We need the piece that closes the input end of a worm gearbox and carries the drive unit in front of it. Put z = 0 on the casing's end face, positive toward the drive.

Casing side: bore 52 H7 and four M6 threads on a 67 mm circle at 0°, 90°, 180° and 270°. Inside the bore, a spacer 42 x 52 mm ends at z = -7 and pushes outward with up to 3.7 kN of worm thrust.

The worm's 25 mm journal runs through to z = 18 and needs a 25 x 52 x 7 lip seal.

Drive side: mating face at z = 23. The drive has an 80 mm spigot 3 mm long, and four M6 studs on a 100 mm circle at 45° that reach back to z = 6. Their nuts must be reachable with the drive in place. The drive weighs up to 10 kg, centred 130 mm beyond its mating face.

Oil inside, water jets outside; 6,000 a year.

The thrust sets the inner end. A 51.98 mm pilot reaches 7 mm into the casing and backs the spacer, and an O-ring groove in it seals the bore. Four M6 screws hold the flange, so each takes about 3.7 / 4 = 0.9 kN of the thrust. Their heads are sunk to z = 19.5, just clear of the drive's spigot at z = 20.

The stud nuts set the outer shape. The 120 mm flange is only 11 mm thick and starts at z = 12. A 66 mm neck and four ears join it to the casing face, and the 12 mm gap between lets the nuts in from the side. Thin gussets stiffen the ears.

It is die cast in A380, with a ring pocket 6 mm deep coring out the flange between the bolt bosses. Pilot, seal bore and 80 mm seat are then turned.

The model, in build123d:

```python
"""Input flange."""

from collections import namedtuple
from math import copysign, cos, radians, sin, tan
from build123d import *

DRAFT = 1.5
POCKET_DRAFT = 3
FACE_DRAFT = 0.6
STOCK = 0.6
EDGE = 0.5
WALL = 4.5
SNUG = 0.02
LEAD_IN = 20
JACKET_LEAD = 1
CLEAR = {3: 3.4, 4: 4.5, 5: 5.5, 6: 6.6, 8: 9}
COUNTERBORE = {5: 10, 6: 11}
Ring = namedtuple("Ring", "bore d w")
WORM_BEARING = Ring(25, 52, 16.25)
WORM_SEAL = Ring(25, 52, 7)
SPACER = Ring(42, 52, 1)
CORD_GROOVE_W = 2.65
CORD_GROOVE_DEPTH = 1.55
RIB_W = 3
EAR_CIRCLE = 67
EAR_W = 15
SPIGOT_D = 80
FLANGE_D, FLANGE_CIRCLE, FLANGE_BACK, FLANGE_FACE, FLANGE_ROUND, B14_SPIGOT = 120, 100, 12, 23, 3, 3
FLANGE_NECK_D, FLANGE_EAR_R, GUSSET_R, GUSSET_Z, NOTCH_W, NOTCH_DEPTH = 66, 44, 52, 4, 9.5, 4.5
FLANGE_SPIGOT = 7
FLANGE_CORD_Z = -5.2
WORM_SEAL_Z = 4
FLANGE_SCREW_Z = 13.5
FLANGE_PARTING = 15.5
FLANGE_POCKET_Z = 17
BOLT_BOSS_D = 16


def polar(d, angles):
    return [(d / 2 * cos(radians(a)), d / 2 * sin(radians(a))) for a in angles]


def circle_of(d, count, start=0):
    return polar(d, [start + 360 * k / count for k in range(count)])


def at(points, z=0):
    return [Pos(x, y, z) for x, y in points]


EAR_HOLES, FLANGE_HOLES = circle_of(EAR_CIRCLE, 4), circle_of(FLANGE_CIRCLE, 4, 45)


def spigot(d, tip, root, face_d):
    """Outline of a chamfered spigot and the face round it."""
    return [(d - 2 * EDGE, tip), (d, tip + copysign(EDGE, root - tip)), (d, root), (face_d, root)]


def seat(d, mouth, floor):
    """Outline of a chamfered bore."""
    return [(d + 2 * EDGE, mouth), (d, mouth + copysign(EDGE, floor - mouth)), (d, floor)]


def lead_in(d, mouth, floor, length):
    """Outline of a bore that takes rubber, with a shallow cone at its mouth."""
    return [(d + 2 * lean(length, LEAD_IN), mouth), (d, mouth + copysign(length, floor - mouth)), (d, floor)]


def lean(depth, draft=FACE_DRAFT):
    """How far a drafted face falls away at this depth from the die's parting."""
    return abs(depth) * tan(radians(draft))


FLANGE_PILOT = spigot(WORM_BEARING.d - SNUG, -FLANGE_SPIGOT, 0, FLANGE_CIRCLE)
FLANGE_SEAT = seat(SPIGOT_D, FLANGE_FACE, FLANGE_FACE - B14_SPIGOT - EDGE)
FLANGE_SEAT += lead_in(WORM_SEAL.d, FLANGE_SEAT[-1][1], WORM_SEAL_Z, JACKET_LEAD)


def revolved(outline, mode=Mode.ADD):
    """Revolves (diameter, z) or (diameter, z, corner radius) points about z."""
    with BuildPart() as body:
        with BuildSketch(Plane.XZ) as section:
            Polygon(*[(p[0] / 2, p[1]) for p in outline], align=None)
            for d, z, radius in (p for p in outline if len(p) == 3):
                fillet(section.vertices().sort_by_distance((d / 2, z, 0))[0], radius)
        revolve(axis=Axis.Z)
    add(body.part, mode=mode)


def turned(outline, mode=Mode.ADD):
    """All that lies between an outline and the axis."""
    revolved([(0, outline[0][1]), *outline, (0, outline[-1][1])], mode)


def bored(outline):
    turned(outline, Mode.SUBTRACT)


def faced(outline):
    """Takes the casting's stock off a spigot and its face."""
    tip, (face_d, root) = outline[0][1], outline[-1]
    beyond = tip + copysign(2 * STOCK, tip - root)
    turned([*outline, (face_d, beyond)], Mode.SUBTRACT)


def tube(bore, d, start, end, mode=Mode.ADD):
    revolved([(bore, start), (d, start), (d, end), (bore, end)], mode)


def drafted(sketch, start, end, mode=Mode.ADD, draft=DRAFT):
    """Extrudes a sketch from z = start to z = end, narrowing by the draft."""
    with BuildPart() as prisms:
        for face in sketch.faces():
            prism = Solid.extrude(face, (0, 0, end - start))
            walls = [f for f in prism.faces() if abs(f.normal_at().Z) < 0.5]
            add(prism.draft(walls, Plane.XY, copysign(draft, end - start)))
    add(Pos(Z=start) * prisms.part, mode=mode)


def boss(d, start, end, mode=Mode.ADD, draft=DRAFT, radius=None):
    """A round boss, d across at z = start, narrowing to a rounded or square end."""
    small = d - 2 * lean(end - start, draft)
    turned([(d, start), (small, end, radius) if radius else (small, end)], mode)


def cored(d, start, end, draft=DRAFT, radius=None):
    boss(d, start, end, Mode.SUBTRACT, draft, radius)


def pilot(d, start, end):
    """The cored lead of a hole that is drilled to d."""
    cored(d - STOCK, start, end)


def ring_pocket(inner, outer, mouth, floor):
    slope = 2 * lean(floor - mouth, POCKET_DRAFT)
    revolved([(inner, mouth), (inner + slope, floor, 1), (outer - slope, floor, 1), (outer, mouth)], Mode.SUBTRACT)


def rect(w, h, radius=0):
    with BuildSketch() as sketch:
        RectangleRounded(w, h, radius) if radius else Rectangle(w, h)
    return sketch.sketch


def ears(reach, w):
    """Sketch of four round-ended ears on the axes."""
    with BuildSketch() as sketch:
        for angle in (0, 90):
            SlotOverall(2 * reach, w, rotation=angle)
    return sketch.sketch


def cord_groove(bore, z):
    tube(bore - 2 * CORD_GROOVE_DEPTH, bore, z, z + CORD_GROOVE_W, Mode.SUBTRACT)


def input_flange_casting():
    face, floor, tip = FLANGE_FACE + STOCK, FLANGE_FACE - B14_SPIGOT, -FLANGE_SPIGOT - STOCK
    with BuildPart() as casting:
        boss(FLANGE_D, FLANGE_PARTING, face)
        boss(FLANGE_D, FLANGE_PARTING, FLANGE_BACK, radius=FLANGE_ROUND)
        boss(FLANGE_NECK_D, FLANGE_BACK, -STOCK)
        drafted(ears(FLANGE_EAR_R, EAR_W), FLANGE_BACK, -STOCK)
        with BuildPart(mode=Mode.PRIVATE) as gussets:
            drafted(ears(FLANGE_D / 2, RIB_W), FLANGE_BACK, GUSSET_Z)
            turned([(2 * GUSSET_R, FLANGE_BACK), (2 * FLANGE_EAR_R - 2, GUSSET_Z)], Mode.INTERSECT)
        add(gussets.part)
        boss(WORM_BEARING.d + 2 * STOCK, -STOCK, tip)
        cored(SPIGOT_D - 2 * STOCK, face, floor)
        cored(WORM_SEAL.d - 2 * STOCK, floor, WORM_SEAL_Z + STOCK)
        cored(SPACER.bore, WORM_SEAL_Z + STOCK, tip)
        ring_pocket(SPIGOT_D + 2 * RIB_W, FLANGE_D - 2 * WALL, face, FLANGE_POCKET_Z)
        with Locations(FLANGE_HOLES):
            boss(BOLT_BOSS_D, FLANGE_POCKET_Z, face)
            pilot(CLEAR[6], face, FLANGE_BACK + 2)
        with Locations(EAR_HOLES):
            pilot(COUNTERBORE[6], floor, FLANGE_SCREW_Z + STOCK)
            pilot(CLEAR[6], FLANGE_SCREW_Z + STOCK, 2)
        with GridLocations(FLANGE_D, 0, 2, 1):
            drafted(rect(2 * NOTCH_W, NOTCH_W), face, FLANGE_FACE - NOTCH_DEPTH, Mode.SUBTRACT, POCKET_DRAFT)
    return casting.part


with BuildPart() as flange:
    add(input_flange_casting())
    split(bisect_by=Plane.XY.offset(FLANGE_FACE), keep=Keep.BOTTOM)
    faced(FLANGE_PILOT)
    cord_groove(WORM_BEARING.d, FLANGE_CORD_Z)
    bored(FLANGE_SEAT)
    with Locations(at(EAR_HOLES, FLANGE_FACE)):
        CounterBoreHole(CLEAR[6] / 2, COUNTERBORE[6] / 2, FLANGE_FACE - FLANGE_SCREW_Z)
    with Locations(FLANGE_HOLES):
        Hole(CLEAR[6] / 2)

result = flange.part
```
